The lower front of a bench-top machine must come off by itself for service, and 200 are needed a year. From the cabinet's middle, the floor's underside and the panel's own outer face, it meets side frames at x ±571, each with a 4 mm pin on a 5.5 mm collar (z 18, 13 mm behind) and an M4 thread in a ledge (x ±558, z 186.5, 11.5 mm behind); a hood above shuts with magnets whose faces lie at z 188, x ±150 and ±545, 8.5 mm behind, and must be gripped by hand near the middle. It also carries trim plates on M4 studs with 5.5 mm collars (x -545, -405, -75, 250, 545; z 30 and 135) and a welded screen recess filling x -358 to -131 up to z 138. A plastic cup for the fingers (x -29 to 71, z 165 to 185, 18 mm deep) is bonded behind it.

Magnets must hold on its top edge, so the panel is magnetic steel: 1.5 mm DC01, laser-cut, bent and powder coated.

The top edge folds back 18 mm. That flange gives the magnets their land, stiffens a panel 1140 mm long, and rests on the frames' ledges, where two screws hold it. The 22 mm side flanges have slots open at the bottom that drop over the pins. With both screws out, a 12 mm lift frees the panel, and no screw is needed low down.

The panel stops 1 mm short of each frame, so it slides in past paint and small errors.

A shallow round notch, 87 mm wide and 16 mm deep, interrupts the top flange near the middle and lets fingers under the hood. It lies clear of all four magnets. But it cuts the flange in two near mid-length and leaves flat sheet there, which only the trim plate in front and the cup bonded behind bridge. The recess is cut out to the bottom edge. The trim's studs pass through 6.5 mm holes, which leave their 5.5 mm collars 0.42 mm a side once about 0.08 mm of powder is on the wall. Holes of 5.8 mm would leave 0.07 mm a side, and studs welded up to 620 mm apart on one plate can stray by 0.2 mm. The slots over the pins are 6.5 mm wide too: the pins' collars are 1 mm high and fill the gap at each frame, so with powder on the panel's sides they reach into the slots, and at 0.07 mm a side the panel could jam as it is lifted off.

The part in CadQuery (millimetres):

```python
"""Front panel. The origin is on the bench under the cabinet's middle, and +y runs to the rear: the floor's underside is z = 50 and the panel's outer face y = -248."""

import cadquery as cq

X, Y, Z = cq.Vector(1, 0, 0), cq.Vector(0, 1, 0), cq.Vector(0, 0, 1)
SIDES = (1, -1)  # right, left
CLEAR = {3: 3.4, 4: 4.5, 5: 5.5, 6: 6.6}
STUD_HOLE = {3: 4.8, 4: 6.5}  # for the flange of a stud or pin; M4 has room for powder and for studs that stray
NUT_ROOM = 10
WIDTH = 1250
DEPTH = 500
FOOT_H = 20
TUBE = 30
BASE = FOOT_H + TUBE
FRONT = -DEPTH / 2
THICK = 2
PANEL = 1.5
EDGE_BREAK = 0.3  # on the cut edges; small holes and the ends of the folded lips stay square
FLOOR = BASE + THICK
CAP_W = 52
FRAME_OUT = WIDTH / 2 - CAP_W
FRAME_IN = FRAME_OUT - THICK
SKIN_X = FRAME_IN - 1  # half the width of every sheet that goes between the frames
FLANGE = 22
FASCIA_STUD_X, FASCIA_STUD_Z = (-545, -405, -75, 250, 545), (80, 185)
FRONT_Y = FRONT + THICK  # face of the grey front panel
FRONT_TOP, FRONT_LIP = 238, 18
FRONT_PIN, FRONT_FLANGE_TOP, FRONT_LIFT = (FRONT_Y + 13, 68), 196, 12  # the front stands over a pin in each frame, and lifts off it
CLEAT_X = 558
CLEAT_Y = -236.5
NOTCH_X = 21
NOTCH_W = 87
NOTCH_H = 16
NOTCH_R = (NOTCH_W ** 2 / 4 + NOTCH_H ** 2) / (2 * NOTCH_H)
NOTCH_Z = FRONT_TOP - NOTCH_H + NOTCH_R
RECESS_X = -244.5
RECESS_W = 227
RECESS_TOP = 188


def flange(start, end, inward, rise, leg, t):
    """A flange bent square from a plate; start to end is its outer corner."""
    start, end = cq.Vector(start), cq.Vector(end)
    along = inward.cross(rise)
    return (
        cq.Workplane(cq.Plane(origin=start, xDir=inward, normal=along))
        .moveTo(0, leg)
        .lineTo(0, 2 * t)
        .tangentArcPoint((2 * t, 0), relative=False)
        .lineTo(2 * t + 1, 0)
        .lineTo(2 * t + 1, t)
        .lineTo(2 * t, t)
        .tangentArcPoint((t, 2 * t), relative=False)
        .lineTo(t, leg)
        .close()
        .extrude((end - start).dot(along))
    )


def span(middle, size):
    return middle - size / 2, middle + size / 2


def facing_rear(y):
    """The plane at y, with x and z as its axes; it extrudes toward the front."""
    return cq.Workplane("XZ", origin=(0, y, 0))


FASCIA_STUDS = [(x, z) for x in FASCIA_STUD_X for z in FASCIA_STUD_Z]


def front_panel_sheet():  # comes off by itself for service
    t, top, half = PANEL, FRONT_TOP - 2 * PANEL, SKIN_X - 2 * PANEL
    rear = FRONT_Y + t
    left, right = span(RECESS_X, RECESS_W)
    panel = (
        facing_rear(rear)
        .polyline([
            (-half, BASE), (left, BASE), (left, RECESS_TOP), (right, RECESS_TOP),
            (right, BASE), (half, BASE), (half, top), (-half, top),
        ])
        .close()
        .extrude(t)
        .cut(facing_rear(rear).center(NOTCH_X, NOTCH_Z).circle(NOTCH_R).extrude(t))  # finger notch
        .cut(facing_rear(rear).pushPoints(FASCIA_STUDS).circle(STUD_HOLE[4] / 2).extrude(t))
    )
    for s, x in zip(SIDES, span(NOTCH_X, NOTCH_W)[::-1]):
        bottom = FRONT_FLANGE_TOP + t
        panel = (
            panel
            .union(flange((x, FRONT_Y, FRONT_TOP), (s * (half - 1), FRONT_Y, FRONT_TOP), Z * -1, Y, FRONT_LIP, t))
            .union(flange((s * SKIN_X, FRONT_Y, FLOOR + 8), (s * SKIN_X, FRONT_Y, FRONT_FLANGE_TOP), X * -s, Y, FLANGE, t))
            .union(
                facing_rear(rear)
                .center(s * (half + SKIN_X) / 2, (bottom + top) / 2)
                .rect(SKIN_X - half, top - bottom)
                .extrude(t)
            )
        )
    cleat_holes = (
        cq.Workplane("XY", origin=(0, 0, FRONT_TOP))
        .pushPoints([(s * CLEAT_X, CLEAT_Y) for s in SIDES])
        .circle(CLEAR[4] / 2)
        .extrude(-t)
    )
    pin_slots = (
        cq.Workplane("YZ")
        .center(FRONT_PIN[0], FRONT_PIN[1] - FRONT_LIFT / 2)
        .slot2D(FRONT_LIFT + STUD_HOLE[4], STUD_HOLE[4], 90)
        .extrude(FRAME_IN, both=True)
    )
    return panel.cut(cleat_holes).cut(pin_slots)


sheet = front_panel_sheet()
bend_lines = sheet.faces("%CYLINDER").edges("|X or |Z").vals()


def is_cut(edge):
    """Whether an edge is a long cut edge that runs square to the lips."""
    if edge.Length() < 2 * PANEL + 0.01 or edge.BoundingBox().ylen > 0.01:
        return False
    if edge.geomType() == "CIRCLE" and edge.radius() < NUT_ROOM / 2:
        return False
    return not any(edge.isSame(line) for line in bend_lines)


result = sheet.edges().filter(is_cut).chamfer(EDGE_BREAK)
```
